This piece locks an 18 kg battery tray into the front of a rack pack and comes off with a screwdriver when batteries are changed. Taking the centre of its rear face and the case's underside as datum, it meets two guides with M4 nuts at x ±132.5, z 16 and 48, and the tray's pull with M4 nuts at x ±90, z 38, while the floor's top is at z 1.2, the cover's underside at z 86 and a bezel's hooks pass at x ±149; air has to get by outside those hooks. A 3 g knock drives the tray forwards with 530 N, the room is dry, and the yearly number is 3,000.

The knock decides the form: 530 N over four guide screws is 133 N each, which M4 takes easily, but a flat sheet between them would bow. So the 1.2 mm galvanised sheet has 15 mm flanges along its top and bottom, turned toward the batteries to leave the front flat. It is turret punched and folded.

At 296 mm wide it covers the tray and the guides' screws, and ends 1 mm short of the bezel's hooks, leaving the sides open for air. It stands 0.5 mm clear of floor and cover, so it goes in freely, and still props the cover's front edge if that is pressed down.

The six holes are 5.4 mm for M4, because the nuts sit in three different folded pieces.

The model, in FreeCAD:

```python
"""Retainer. Its face toward the batteries lies at y = 0."""

import FreeCAD as App
import Part
from FreeCAD import Vector

HEIGHT = 87
T = 1.2
COVER_T = 1
M4_FLOAT = 5.4
PULL_SCREW = (90, 38)
WALL_HALF = 148
WALL_FLANGE = 15
WALL_PLAY = 0.5
WALL_SCREW_X = 132.5
WALL_SCREW_Z = (16, 48)
SIDES = (-1, 1)

WALL_SEATS = [(s * WALL_SCREW_X, z) for s in SIDES for z in WALL_SCREW_Z]
PULL_SEATS = [(s * PULL_SCREW[0], PULL_SCREW[1]) for s in SIDES]


def rounded_block(front, bottom, top, radius):
    """Block from the flange ends to y = front, its two long front edges rounded."""
    block = Part.makeBox(
        2 * WALL_HALF,
        front + WALL_FLANGE,
        top - bottom,
        Vector(-WALL_HALF, -WALL_FLANGE, bottom),
    )
    edges = [
        e
        for e in block.Edges
        if abs(e.CenterOfMass.x) < 0.01 and abs(e.CenterOfMass.y - front) < 0.01
    ]
    return block.makeFillet(radius, edges)


top, low = HEIGHT - COVER_T - WALL_PLAY, T + WALL_PLAY
wall = rounded_block(T, low, top, 2 * T).cut(rounded_block(0, low + T, top - T, T))

holes = [
    Part.makeCylinder(M4_FLOAT / 2, 4 * T, Vector(x, -2 * T, z), Vector(0, 1, 0))
    for x, z in WALL_SEATS + PULL_SEATS
]

result = wall.cut(holes)
Part.show(result)
```
